An operator engages a mulcher's belt clutch with a hand lever. This part is the stick of that lever. Distances run along it from the lever's turning axis.

- Two ears, 10.4 mm apart, guide it from 11 to 44 mm. A 4 mm pin through both ears at 18 mm lets it rock 10 degrees sideways, out of a notch.
- The clutch cable, with a 2.5 mm wire, hooks through it at 60 mm from the side and pulls with up to 250 N in the plane of the swing.
- A knob with an M10 thread, 18 mm deep, goes on the end. The hand force there should stay near 70 N.
- The lever swings 55 degrees.
- Its hub, 20 mm in diameter, lies round the turning axis, and the rod must rock clear of it.
- The edge of the battery box's lid is 50 mm from the rod's centre line, on the side to which it rocks. The hand needs room there.
- Used with gloves, outdoors. 300 a year.

Cable pull and hand force set the length: 250 × 60 / 70 gives about 214 mm to the middle of the knob. The ears and the knob's thread both suit 10 mm round bar, so the part is one piece of it, bent, threaded and zinc plated.

Bending is greatest at the cable: 70 N × 154 mm = 10.8 N m. I drill the 3.5 mm cable hole sideways, along the neutral axis, where it costs little strength. About 91 mm³ of section modulus remains, and the stress is 119 MPa. S355 leaves room for a rough pull.

The pin's hole is 4.2 mm, so the rod rocks freely, and lies square to the cable's hole, 6.5 mm from the lower end. Rocked 10 degrees, that end's corner reaches 6.5 × cos 10° + 5 × sin 10° = 7.3 mm below the pin. That is 10.7 mm from the turning axis, 0.7 mm clear of the hub. The upper 100 mm is bent 12 degrees to the side, away from the lid, on a 20 mm radius. The thread is 20 mm long, 2 mm more than the knob needs.

The part in build123d (millimetres):

```python
"""Lever rod, along x from its lower end, which lies 11.5 mm from the lever's turning axis. The lever swings in the xy plane; the rod rocks toward +z."""

import math
from build123d import *

DOWN = (0, 0, -1)
LEFT = (0, -1, 0)
LEVER_ROD, LEVER_ROD_FROM, LEVER_ROD_L, LEVER_ROD_BEND = 10, 11.5, (100, 100), 12
LEVER_PIN = 18
LEVER_EYE = 60
LEVER_EYE_D = 3.5
SPRING_PIN = (4, 18, 0.8, 0.75, 0.48)  # ISO 8752: diameter, length, wall, tapered ends, slot


def polar(centre, radius, angle):
    return (centre[0] + radius * math.cos(math.radians(angle)), centre[1] + radius * math.sin(math.radians(angle)))


def spot(at, y):
    return (at[0], y, at[1])


def rod(a, b, d):
    run = Vector(b) - Vector(a)
    return Solid.make_cylinder(d / 2, run.length, Plane(a, z_dir=run))


def bent_tube(corners, d, wall, r):
    with BuildPart() as tube:
        with BuildLine():
            path = FilletPolyline(*corners, radius=r)
        with BuildSketch(Plane(corners[0], z_dir=Vector(corners[1]) - Vector(corners[0]))):
            Circle(d / 2)
            if wall:
                Circle(d / 2 - wall, mode=Mode.SUBTRACT)
        sweep(path=path)
    return tube.part


LEVER_ROD_LINE = [(0, 0, 0), (LEVER_ROD_L[0], 0, 0), tuple(spot(polar((LEVER_ROD_L[0], 0), LEVER_ROD_L[1], -LEVER_ROD_BEND), 0))]
LEVER_ROD_R = 20
LEVER_ROD_HOLES = [((LEVER_PIN - LEVER_ROD_FROM, LEVER_ROD / 2, 0), LEFT, SPRING_PIN[0] + 0.2), ((LEVER_EYE - LEVER_ROD_FROM, 0, LEVER_ROD / 2), DOWN, LEVER_EYE_D)]  # mouth, way, size

with BuildPart() as lever:
    add(bent_tube(LEVER_ROD_LINE, LEVER_ROD, 0, LEVER_ROD_R))
    add([rod(Vector(at) - Vector(along), Vector(at) + Vector(along) * (LEVER_ROD + 1), d) for at, along, d in LEVER_ROD_HOLES], mode=Mode.SUBTRACT)

result = lever.part
```
